A toddler taps this piece with a small wooden striker to make a knock. The striker hangs from it on a cord.

What it has to meet, measured from its centre:
- It lies on a 9 mm board. Holes for 3 x 16 mm screws from behind are 21 mm to the left and right, and the heads lie 0.3 mm below the board's back.
- There is free room 85 mm to the left, 45 mm to the right, 44 mm up and 36 mm down.
- The cord is 2 mm thick and ends in a 5 mm knot. The knot must be out of a child's reach and hold when the striker is pulled down with 90 N.
- The cord should hang near the left end, clear of the middle where the child taps.

20,000 a year, for indoor use.

A solid piece of beech gives a clear knock and takes the blows. It is 72 x 40 x 10 mm, a flat target that fits the room.

The knot goes in a pocket in the back, 8 mm wide and 6 mm deep, and the board closes it once the screws are in. No glue or extra piece is needed. A 2.5 mm groove leads the cord out. The 5 mm knot cannot follow it.

The groove leaves at the upper edge, 29 mm left of centre. A downward pull must then drag the cord over that edge, and the friction there relieves the knot. The pocket keeps 4 mm of wood in front of it and 3 mm at the side.

The screws' 2.1 mm pilots are 7.8 mm deep and stop 2.2 mm short of the face. Tumbling breaks the edges, and varnish leaves the wood visible.

The part in CadQuery (millimetres):

```python
"""Sound block. The cord leaves the pocket in its back by a groove."""

import cadquery as cq

PLY = 9  # the board that the block lies on
TOY_SCREW = (3, 16)
PILOT = {4: 2.8, 3: 2.1}
SUNK = 0.3  # the screws' heads lie this far under the board's back
BLOCK_L = 72
BLOCK_W = 40
BLOCK_T = 10
BLOCK_SCREW = 21
CORD_HOLE = 2.5
CORD_U = -29
KNOT_D = 8
BLOCK_KNOT_V = 8
BLOCK_KNOT_DEEP = 6


def pilot_depth(screw, through):
    return screw[1] + SUNK - through + 0.5


block = (
    cq.Workplane("XY")
    .box(BLOCK_L, BLOCK_W, BLOCK_T, centered=(True, True, False))
    .moveTo(CORD_U, BLOCK_KNOT_V)
    .circle(KNOT_D / 2)
    .cutBlind(BLOCK_KNOT_DEEP)
    .moveTo(CORD_U, BLOCK_KNOT_V)
    .rect(CORD_HOLE, BLOCK_W, centered=(True, False))
    .cutBlind(CORD_HOLE)
    .pushPoints([(s * BLOCK_SCREW, 0) for s in (-1, 1)])
    .circle(PILOT[TOY_SCREW[0]] / 2)
    .cutBlind(pilot_depth(TOY_SCREW, PLY))
)

result = block
```
